- Job: carry the 250 to 500 mm stretch of a folding wooden rule between its centre joint and a flatwise hinge.
- Datum: x = 0 at the centre pivot, y and z from mid-section. Neighbours are 17.5 x 4.8 mm and flush.
- Centre pivot parallel to z at y = -8.75. A disc of R9, 3.2 thick, turns on it at mid-depth.
- Two 0.8 mm plates cover both faces to x = 28, with 1.5 mm rivets at (15, 1.75), (24, 1.75) and (24, -5.25).
- Hinge axis along y at x = 250.08, z = 2.5; barrel R2.75. Three full-depth 0.8 mm plates at y = 0 and ±4.7 reach x = 233.08.
- Pins, 1.6 x 15 mm, enter from y = +8.75 at x = 243.08 and 236.58, z = 0.
- The next leg butts at x = 250.1.
- Load: 3 N flatwise, 500 mm from the pivot.
- Scales read 500 mm at x = 0, falling: millimetres on +z, inches on -z, from y = +8.75.
- 20,000 a year; damp hands.

The weakest wood, between the two centre plates, settles this leg. Each recess is 0.82 mm deep, 0.02 more than the plate to allow for varnish, so 3.16 mm is left. At the rivets nearest the load, 3 N x 476 mm over 24 mm³ is 59 MPa. Maple, with its grain along the leg, breaks near 100.

The recesses run out at both edges, so a router cuts them in straight passes. A round seat of R9.5 gives the disc 0.5 mm of room.

At the other end an R3 hollow clears the barrel and leaves 1.9 mm of end face as the stop. Three slots, 0.85 mm wide, go right through for a slitting saw. Pin holes of 1.5 mm grip the 1.6 mm pins and run 15.2 deep, past the farthest plate.

The scales are engraved from the outer edge, starting beyond the plates. The leg is varnished against damp.

The model, in CadQuery:

```python
"""Second leg."""

import cadquery as cq

LEG = 250
WIDTH = 17.5
THICK = 4.8
EDGE_BREAK = 0.3
VARNISH = 0.02
FOLD_GAP = 0.2  # between the metric faces, so that the tips pass over the head
INNER = LEG + 0.1
ZERO = 2 * LEG  # the reading at x = 0
GAUGE = 3.8  # the long line on which the eighths end
# face, pitch, divisions, lines, depth
INCHES = (-1, 25.4 / 8, 36 * 8, {1: GAUGE, 2: 5, 4: 8, 8: WIDTH}, 0.35)
METRIC = (1, 1, 4 * LEG, {1: 3.5, 5: 5, 10: WIDTH}, 0.25)  # lengths of the short lines
GAUGE_DEPTH = 0.25
LINE_MARGIN = 0.5  # no line lies nearer than this to a seam
HEAD_R = 9
WING = 28
WING_T = 0.8  # hard strip
WING_RECESS = WING_T + VARNISH
WOOD_PLAY = 0.5
WING_RIVETS = [(15, 10.5), (24, 10.5), (24, 3.5)]
HEAD_SEAT = HEAD_R + WOOD_PLAY
STOP_PROUD = 0.02  # a leg ends so far past the axis, which takes up the pivot's play when the knuckle is straight
KNUCKLE_X = INNER - STOP_PROUD
BARREL_SEAT = 3
AXIS_Z = (THICK + FOLD_GAP) / 2
PLATE = 17
PLATE_T = 0.8
SLOT, SLOT_WIDTH = PLATE + 0.3, PLATE_T + 0.05  # with room for the varnish
MOUTH = 1.2  # a 60 degree vee, so deep to its point, leads each plate into its slot
WASHER = 3.1
INNER_SLOTS = (-WASHER - 2 * PLATE_T, 0, WASHER + 2 * PLATE_T)
PIN_D, PIN_PLACES = 1.5, (7, 13.5)  # the cross pins' holes, from the knuckle's axis
PIN_HOLE_DEPTH = 15.2
RIVET_HOLE = 1.5  # the rivet swells to fill it


def ticks(pitch, divisions, lines, start, end):
    """(x, length) of each line of a scale between two seams of a leg."""
    places = [(ZERO - k * pitch, max(size for n, size in lines.items() if k % n == 0))
              for k in range(divisions + 1)]
    return sorted(line for line in places if start + LINE_MARGIN < line[0] < end - LINE_MARGIN)


def engrave(body, scale, start, end):
    """Cut the lines of a scale into one face of the leg."""
    face, pitch, divisions, sizes, depth = scale
    lines = ticks(pitch, divisions, sizes, start, end)
    # local x points into the face, local y along the leg
    plane = cq.Plane(origin=(0, WIDTH / 2, face * THICK / 2), xDir=(0, 0, -face), normal=(0, -1, 0))
    for length in sorted({size for _, size in lines}):
        vees = (
            cq.Workplane(plane)
            .pushPoints([(0, face * x) for x, size in lines if size == length])
            .polygon(3, 2 * depth)
            .extrude(length)
        )
        body = body.cut(vees)
    return body


# A leg, recessed on both faces at x = 0 and cut for a knuckle at the other end
body = cq.Workplane("YZ").rect(WIDTH, THICK).extrude(INNER).edges("|X").chamfer(EDGE_BREAK)

recesses = (
    cq.Workplane("YZ")
    .pushPoints([(0, side * (THICK - WING_RECESS) / 2) for side in (-1, 1)])
    .rect(WIDTH, WING_RECESS)
    .extrude(WING)
)
barrel = (
    cq.Workplane("XZ")
    .center(KNUCKLE_X, AXIS_Z)
    .circle(BARREL_SEAT)
    .extrude(WIDTH / 2, both=True)
)
slots = (
    cq.Workplane("XY")
    .pushPoints([(INNER - SLOT / 2, y) for y in INNER_SLOTS])
    .rect(SLOT, SLOT_WIDTH)
    .extrude(THICK / 2, both=True)
)
mouths = (
    cq.Workplane(cq.Plane(origin=(INNER, 0, 0), xDir=(-1, 0, 0), normal=(0, 0, 1)))
    .pushPoints([(0, y) for y in INNER_SLOTS])
    .polygon(3, 2 * MOUTH)
    .extrude(THICK / 2, both=True)
)
pin_holes = (
    cq.Workplane("XZ", origin=(0, WIDTH / 2, 0))
    .pushPoints([(KNUCKLE_X - x, 0) for x in PIN_PLACES])
    .circle(PIN_D / 2)
    .extrude(PIN_HOLE_DEPTH)
)
body = body.cut(recesses).cut(barrel).cut(slots).cut(mouths).cut(pin_holes)

# The centre joint, its pivot at the corner of the leg
joint = cq.Workplane("XY", origin=(0, -WIDTH / 2, 0))
head_seat = joint.circle(HEAD_SEAT).extrude(THICK, both=True)
rivet_holes = (
    cq.Workplane("XY", origin=(0, -WIDTH / 2, 0))
    .pushPoints(WING_RIVETS)
    .circle(RIVET_HOLE / 2)
    .extrude(THICK, both=True)
)
body = body.cut(head_seat).cut(rivet_holes)

# Each scale, and where its face ends at the knuckle
body = engrave(body, INCHES, WING, INNER)
body = engrave(body, METRIC, WING, INNER - BARREL_SEAT)

gauge_line = (
    cq.Workplane(cq.Plane(origin=(INNER, WIDTH / 2 - GAUGE, -THICK / 2), xDir=(0, 0, 1), normal=(-1, 0, 0)))
    .polygon(3, 2 * GAUGE_DEPTH)
    .extrude(INNER - WING)
)

result = body.cut(gauge_line)
```
